This lever raises a print head when a cam turns. Take its pivot, a 5.96 mm rod, as the datum. The cam's shaft lies 62 mm behind and 45 below; the cam is 20 across, 10 wide, 3.6 off centre, and pushes down. The head hangs on a 5.96 mm crossbar, 38 ahead and 8 below when raised. It resists with 26 N, must rise 3 mm, and must then be let go completely.

A ribbon roll up to 58 across and 30 wide turns 8 behind and 31 below the pivot, on the lever's middle plane, with a core 44 long and hubs up to 42 across at its ends. A 3.5 mm cable runs down 76.5 behind the pivot and 24.6 right of the middle. The head's frame leaves 75 mm of width. Yearly need: 400.

The cam moves its follower 7.2 mm, and 7.2 x 38/62 gives 4.4 mm at the crossbar. That lifts the head by 3 and leaves 1.4 for letting go.

I fold the lever from one piece of 1.5 mm galvanised steel. It is a channel 50 mm wide that bridges the roll, with a side on each flank of it. Both sides carry a pivot hole and end in a finger under the crossbar, so the head rises level. At the rear a leg drops behind the roll and turns back into a foot under the cam.

The cam presses with 26 x 38/62 = 16 N, about 20 mm from the leg. The leg is 28 wide there, so the stress is 316/10.5 = 30 MPa. I narrow it to 28 because at full width its edge would pass within 1 mm of the cable sideways; now it has almost 9. Tumbling takes off the sharp edges.

The part in CadQuery (millimetres):

```python
"""Lift lever, drawn with the head raised.

Places are (x, d, h): to the right, forward and up; y is -d.
The origin isn't the pivot: the pivot's axis lies at d 81, h 162, and the lever's middle plane at x -11.
"""

import math
import cadquery as cq

LEFT = (-1, 0, 0)
RIGHT = (1, 0, 0)
FORE = (0, -1, 0)
T = 1.5  # thickness of the sheet
BEND = 2 * T  # from a flange's outer face to the start of its bend
PATH_X = -11
PLATEN = 119
HINGE = (19, 117)
CAM_D = 20
CAM_THROW = 3.6
PIVOT, LEVER_HALF, LEVER_TOP, LEVER_LEG = (81, 162), 25, 172, 39.5  # it leaves room for a take-up roll of 58; a full one is 52 to 55
LEVER_FOOT_HALF, LEVER_WAIST = 14, (122, 140)  # its leg narrows, and passes the head's cable by 9
CROSSBAR = (PLATEN, 154)
SHAFT_D = 5.96
ROD_HOLE = 6.1


def side(x):
    """Sketches in (d, h) at x; extrudes to the left."""
    return cq.Plane((x, 0, 0), FORE, LEFT)


def front(d):
    """Sketches in (x, h) at d; extrudes forward."""
    return cq.Plane((0, -d, 0), RIGHT, FORE)


def outline(plane, *points):
    """A closed profile through points (u, v) or (u, v, corner radius); the first and last stay sharp."""
    corners = [cq.Vector(*p[:2]) for p in points]
    profile = cq.Workplane(plane).moveTo(*points[0][:2])
    for before, here, after, point in zip(corners, corners[1:], corners[2:], points[1:]):
        if len(point) == 2:
            profile = profile.lineTo(*point)
            continue
        radius = point[2]
        back, on = (before - here).normalized(), (after - here).normalized()
        half = back.getAngle(on) / 2
        start, end = [here + way * (radius / math.tan(half)) for way in (back, on)]
        middle = here + (back + on).normalized() * (radius * (1 / math.sin(half) - 1))
        profile = profile.lineTo(start.x, start.y).threePointArc((middle.x, middle.y), (end.x, end.y))
    return profile.lineTo(*points[-1][:2]).close()


left, right, foot = PATH_X - LEVER_HALF, PATH_X + LEVER_HALF, HINGE[1] - CAM_THROW - CAM_D / 2
rear, fore, root, finger = LEVER_LEG + 5, 100, LEVER_TOP - BEND, CROSSBAR[1] - SHAFT_D / 2

lever = outline(
    side(right - BEND),
    (fore, LEVER_TOP),
    (LEVER_LEG - T, LEVER_TOP, BEND),
    (LEVER_LEG - T, foot, T),
    (HINGE[0] - 9, foot),
    (HINGE[0] - 9, foot - T),
    (LEVER_LEG, foot - T, BEND),
    (LEVER_LEG, LEVER_TOP - T, T),
    (fore, LEVER_TOP - T),
).extrude(right - left - 2 * BEND)

for hand in (-1, 1):
    waist, edge = PATH_X + hand * LEVER_FOOT_HALF, PATH_X + hand * (LEVER_HALF - BEND)
    lever = lever.cut(
        cq.Workplane(front(0))
        .polyline([(waist, foot - 2 * T), (waist, LEVER_WAIST[0]), (edge, LEVER_WAIST[1]), (edge, foot - 2 * T)])
        .close()
        .extrude(LEVER_LEG)
    )

lever = lever.union(
    outline(
        front(rear),
        (left, root - 2),
        (left, LEVER_TOP, BEND),
        (right, LEVER_TOP, BEND),
        (right, root - 2),
        (right - T, root - 2),
        (right - T, LEVER_TOP - T, T),
        (left + T, LEVER_TOP - T, T),
        (left + T, root - 2),
    ).extrude(fore - rear)
)

for x in (left + T, right):
    lever = lever.union(
        outline(
            side(x),
            (rear, root),
            (rear, PIVOT[1] - 2, 3),
            (PIVOT[0] - 6, PIVOT[1] - 7, 10),
            (fore - 6, PIVOT[1] - 7, 6),
            (fore + 4, finger - 8, 6),
            (CROSSBAR[0] + 5, finger - 6, 3),
            (CROSSBAR[0] + 5, finger, 1),
            (fore + 10, finger, 3),
            (fore, root),
        )
        .moveTo(*PIVOT)
        .circle(ROD_HOLE / 2)
        .extrude(T)
    )

result = lever
```
